- Endless track that carries, drives and steers a pool robot.
- Two wheels, radii 77 and 42 mm, centres 341.8 mm apart, with no tensioner.
- Datum: outer face of the wheels' plain rings, outward positive. The rings run from −13 to 0 mm.
- Wheel teeth from 0 to 21.5 mm: 36 and 20 of them, 3.2 mm wide at the tip, on drums 5.6 mm below the running surface.
- Side cover from 23 to 32 mm, its edge 1 mm inside the running surface. Chassis rim at −19 mm.
- An endless woven belt, 1,070 × 36 × 0.5 mm, is supplied to take the pull; 80 N stretches it by 1%, and it holds the track's length within 1.5 mm, wet or dry.
- Drive: up to 65 N. The robot weighs 3.6 N under water and up to 220 N on stone, full of water.
- Chlorinated water, sun, tiles and liner.
- 60,000 needed yearly.

With no tensioner, the track must hold its own length. EPDM stands chlorine and sun, and it is pressed round the woven belt, which sets the length.

The inside is moulded 1 mm within the wheels, so fitting stretches the track by 2π × 1 = 6.3 mm. That is 0.59% and gives each run about 47 N. At full drive the slack run loses 32.5 N and still keeps about 14.5 N. A track 1.5 mm too long is stretched by 4.8 mm, pulls with 36 N and keeps about 3 N. Moulded only 0.8 mm within the wheels, that longest track would pull with 26 N, about 6 N too little: its slack run would go loose, and the lugs might jump.

There are 78 lugs, 4 mm high, at the wheels' tooth pitch of 13.7 mm. They are 22.2 mm wide and run between the wheel rings and the side cover with 0.4 mm on each side, which keeps the track on without flanges.

Outside, 62 cross ribs stand 3.5 mm high with rounded edges. The track is 42 mm wide; beyond the lugs its inside is relieved to clear the side cover. Stretched on, the outside stands 1 mm further out than it is moulded and lifts the robot by as much. The brush's fins, drawn 0.7 mm below the moulded track, would then miss the floor by 0.3 mm, so the brush's designer is asked to make them 0.8 mm longer.

The model, in FreeCAD:

```python
"""Track. z = 0 is its inner edge, at -15 mm from the brief's datum, and z points outward; the origin lies on the large front wheel's axis."""

import math
import FreeCAD as App
import Part
from FreeCAD import Vector

WHEELBASE, WHEEL_R, IDLER_R = 340, 77, 42
BELT, RIB_H, RIBS, RIB_ROOT, RIB_TOP, RIB_EDGE = 3.5, 3.5, 62, 12.5, 9, 2
TRACK_W = 42
LUGS, LUG_H, LUG_ROOT, LUG_TIP, LUG_FROM, LUG_W = 78, 5, 8.4, 5.6, 15.4, 22.2  # the lugs run between the wheels' rings and the side cover, with 0.4 to each
PLY_AT, PLY_T, PLY_W = 1, 0.5, 36  # the woven ply holds the track's length within 1.5 mm, wet or dry, and takes 80 N for 1% of stretch
PRELOAD = 1  # the track's inside is moulded so far within its wheels: stretched on by 6.3 mm, each run pulls with about 47 N, and with 36 N if the track is 1.5 mm too long
FRONT = Vector(0, WHEEL_R + BELT + RIB_H, 0)  # each wheel's axis in the robot: y to the rear, z up from the floor
REAR = Vector(WHEELBASE, IDLER_R + BELT + RIB_H, 0)
SPAN = (REAR - FRONT).Length
LEAN = math.asin((WHEEL_R - IDLER_R) / SPAN)


def teardrop(grow, z=0):
    """The outline round both wheels, grown from their running surface; x runs from the front axle to the rear one."""
    big, small = WHEEL_R + grow, IDLER_R + grow
    a = Vector(big * math.sin(LEAN), big * math.cos(LEAN), z)
    b = Vector(SPAN + small * math.sin(LEAN), small * math.cos(LEAN), z)
    c, d = Vector(b.x, -b.y, z), Vector(a.x, -a.y, z)
    return Part.Wire([
        Part.LineSegment(a, b).toShape(),
        Part.Arc(b, Vector(SPAN + small, 0, z), c).toShape(),
        Part.LineSegment(c, d).toShape(),
        Part.Arc(d, Vector(-big, 0, z), a).toShape(),
    ])


def teardrop_solid(grow, width, z=0):
    return Part.Face(teardrop(grow, z)).extrude(Vector(0, 0, width))


def along_track(count):
    """Even places on the wheels' running surface and the runs between, from the front apex; y points outward."""
    big, small, turn, places = WHEEL_R + BELT / 2, IDLER_R + BELT / 2, math.pi / 2 + LEAN, []
    half = big * turn + WHEELBASE + small * (math.pi - turn)
    for k in range(count):
        s = 2 * half * k / count
        flip, s = (1, s) if s <= half else (-1, 2 * half - s)
        run = min(max(s - big * turn, 0), WHEELBASE)
        angle = math.pi - (s / big if run == 0 else turn + (s - big * turn - run) / small)
        radius = WHEEL_R + (IDLER_R - WHEEL_R) * run / WHEELBASE
        point = Vector(SPAN * run / WHEELBASE + radius * math.cos(angle), flip * radius * math.sin(angle), 0)
        places.append(App.Placement(point, App.Rotation(Vector(0, 0, 1), flip * math.degrees(angle) - 90)))
    return places


def make_prism(points, z, width):
    corners = [Vector(x, y, z) for x, y in points]
    return Part.Face(Part.makePolygon(corners + corners[:1])).extrude(Vector(0, 0, width))


def make_track_ply():
    return teardrop_solid(PLY_AT + PLY_T, PLY_W).cut(teardrop_solid(PLY_AT, PLY_W))


high = BELT + RIB_H
rib = make_prism([(-RIB_ROOT / 2, BELT - 0.5), (RIB_ROOT / 2, BELT - 0.5), (RIB_TOP / 2, high), (-RIB_TOP / 2, high)], 0, TRACK_W)
rib = rib.makeFillet(RIB_EDGE, [e for e in rib.Edges if e.BoundBox.ZLength > 1 and e.CenterOfMass.y > high - 0.1])

track = teardrop_solid(BELT, TRACK_W)
track = track.multiFuse([rib.transformed(place.toMatrix()) for place in along_track(RIBS)]).removeSplitter()
sections = ((0, BELT + 1), (4, high + 0.8), (TRACK_W - 4, high + 0.8), (TRACK_W, BELT + 1))
track = track.common(Part.makeLoft([teardrop(g, z) for z, g in sections], True, True))
track = track.cut(teardrop_solid(-PRELOAD, TRACK_W))
track = track.cut(teardrop_solid(0, TRACK_W, LUG_FROM + LUG_W))  # room for the side cover

# drive lugs
lug = make_prism([(-LUG_TIP / 2, -LUG_H), (LUG_TIP / 2, -LUG_H), (LUG_ROOT / 2, 0.2), (-LUG_ROOT / 2, 0.2)], LUG_FROM, LUG_W)
track = track.multiFuse([lug.transformed(place.toMatrix()) for place in along_track(LUGS)]).removeSplitter()
track = track.cut(make_track_ply()).removeSplitter()

result = track
Part.show(result)
```
